This contact brings current through the plastic end cap of a small 6 V motor, two per motor, 200,000 a year. Measured from the cap's underside, the cap is 1.1 mm thick with a slot 1.5 x 0.2 mm, whose mouth flares by 0.2 mm at each end over the top 0.4 mm. Outside, a customer solders a thin lead to it and may tug on that lead; about 2 mm should stand out of the cap. Inside, a spring strip 1.2 mm wide is welded flat to it, between 0.95 and 2.15 mm below the underside. Current is 0.67 A at most, indoors. It must not push in or pull out.

It is one flat blank of 0.2 mm brass C260, which solders and welds well, stamped and silver plated. No bend is needed, because the slot stands upright beside the welded strip.

Below the cap the blank widens from 1.5 to 2.4 mm. The shoulders stop against the underside when a lead is pulled, and the wide foot, 2.2 mm long, gives the strip its welding face. Against pushing in, each edge of the tab is staked into the slot's flared mouth, 0.2 mm to each side.

The tab stands 1.9 mm above the cap and has a 0.7 mm hole, so a lead can be hooked through before soldering. The hole leaves 0.4 mm of metal on each side, the narrowest section: 0.67 A / (0.8 × 0.2 mm²) = 4.2 A/mm², which is low for such a short piece.

CAD program (CadQuery, mm):

```python
"""Terminal."""

import cadquery as cq

CAP_T = 1.1
SPIGOT_L = 2.2
TAB_T = 0.2
TAB_W = 1.5
TAB_H = 1.9
TAB_HOLE = 0.7
TERMINAL_W = 2.4
TAB_STAKE = 0.2  # each edge of a tab is staked out into its slot's flared mouth


def terminal_corners(staked=False):
    """Along the tab (x), from the shoulder that stops under the cap."""
    tip, wide, tab = CAP_T + TAB_H, TERMINAL_W / 2, TAB_W / 2
    lug = [
        (CAP_T - 2 * TAB_STAKE, tab),
        (CAP_T, tab + TAB_STAKE),
        (CAP_T, tab - TAB_STAKE),
        (CAP_T + 2 * TAB_STAKE, tab),
    ] if staked else []
    edge = [(-SPIGOT_L, wide), (0, wide), (0, tab), *lug, (tip, tab)]
    return [(x, -y) for x, y in edge] + edge[::-1]


TAB_HOLE_AT = (CAP_T + TAB_H - TAB_W / 2, 0)
staked = True

terminal = (
    cq.Workplane("XY")
    .polyline(terminal_corners(staked))
    .close()
    .extrude(TAB_T)
    .edges("|Z and (<Y or >Y)")
    .fillet(0.2)
    .edges("|Z and >X")
    .fillet(0.4)
    .faces(">Z")
    .workplane(origin=(0, 0, 0))
    .pushPoints([TAB_HOLE_AT])
    .hole(TAB_HOLE)
)

result = terminal
```
